A linear actuator raises a crawler's scissor lift by turning the cross shaft between its two arms. Your part is the lever on that shaft.

Take the shaft's axis as datum. The shaft is a 13.84 mm square, its corners rounded to 18 mm diameter, whose flats lie parallel and square to the arms. The actuator's pin must sit 48 mm out, on a line 27.5° steeper than the arms, which point forward and down. The rod's eye is 7 mm thick and reaches 7 mm past its 6 mm pin; the pin has a grip of 16 mm. The lever must stay at the shaft's middle, and the lift's weight always loads it in one direction. A block stands 18 mm behind the axis. The rod pushes with up to 1,100 N. The place is open to sewage spray. 150 a year.

1,100 N on 48 mm is 53 N·m, too much for a set screw alone, so the torque goes through the square. I broach a 14 mm square, turned 27.5° from the lever's line. Over 16 mm of width its flanks see about 75 N/mm² at the ends of the shaft's flats, which lets me use 6061-T6. The small play does no harm while the load keeps one direction. An M5 set screw on a flat only holds the lever in place along the shaft.

The hub is 28 mm across. It leaves 4 mm of metal outside the square's corners and clears the block behind.

The far end is a fork with a 7.2 mm slot for the rod's eye. Two 4.4 mm cheeks carry the pin at 1,100 / (2 × 4.4 × 6) = 21 N/mm². At the slot's root, 13 mm from the pin, bending gives about 34 N/mm². The body is milled from a block and tapers from hub to eye.

The part in CadQuery (millimetres):

```python
"""Lift lever."""

from math import cos, radians, sin
import cadquery as cq


def polar(r, angle):
    return r * cos(radians(angle)), r * sin(radians(angle))


ARM_ANGLE = 35.5
LEVER_SQUARE = 14
LEVER, LEVER_ANGLE, LEVER_W, LEVER_HUB_R = 48, 27, 16, 14

LEVER_TURN = 90 - LEVER_ANGLE - ARM_ANGLE  # from the arms to the lever
LEVER_SCREW_WAY = cq.Vector(*polar(1, -90 - LEVER_TURN))  # the set screw bears on a flat

lever = (
    cq.Workplane("XY")
    .circle(LEVER_HUB_R)
    .extrude(LEVER_W / 2, both=True)
    .moveTo(LEVER, 0)
    .circle(7.5)
    .extrude(LEVER_W / 2, both=True)
    .polyline([(0, -11), (LEVER, -7.5), (LEVER, 7.5), (0, 11)])
    .close()
    .extrude(LEVER_W / 2, both=True)
    .edges("|Z")
    .edges(cq.selectors.BoxSelector((2, -LEVER_HUB_R, -LEVER_W), (12, LEVER_HUB_R, LEVER_W)))
    .fillet(8)
)

square = (
    cq.Workplane("XY")
    .transformed(rotate=(0, 0, -LEVER_TURN))
    .rect(LEVER_SQUARE, LEVER_SQUARE)
    .extrude(LEVER_W / 2, both=True)
)
pin_hole = cq.Workplane("XY").moveTo(LEVER, 0).circle(6 / 2).extrude(LEVER_W / 2, both=True)
slot = (
    cq.Workplane("XY")
    .box(25, 24, 7.2)
    .edges("|Y")
    .fillet(3.2)
    .translate((LEVER - 0.5, 0, 0))
)
screw_hole = (
    cq.Workplane(cq.Plane(origin=(0, 0, 0), xDir=(0, 0, 1), normal=LEVER_SCREW_WAY))
    .circle(5 / 2)
    .extrude(LEVER_HUB_R)
)

result = lever.cut(square).cut(pin_hole).cut(slot).cut(screw_hole)
```
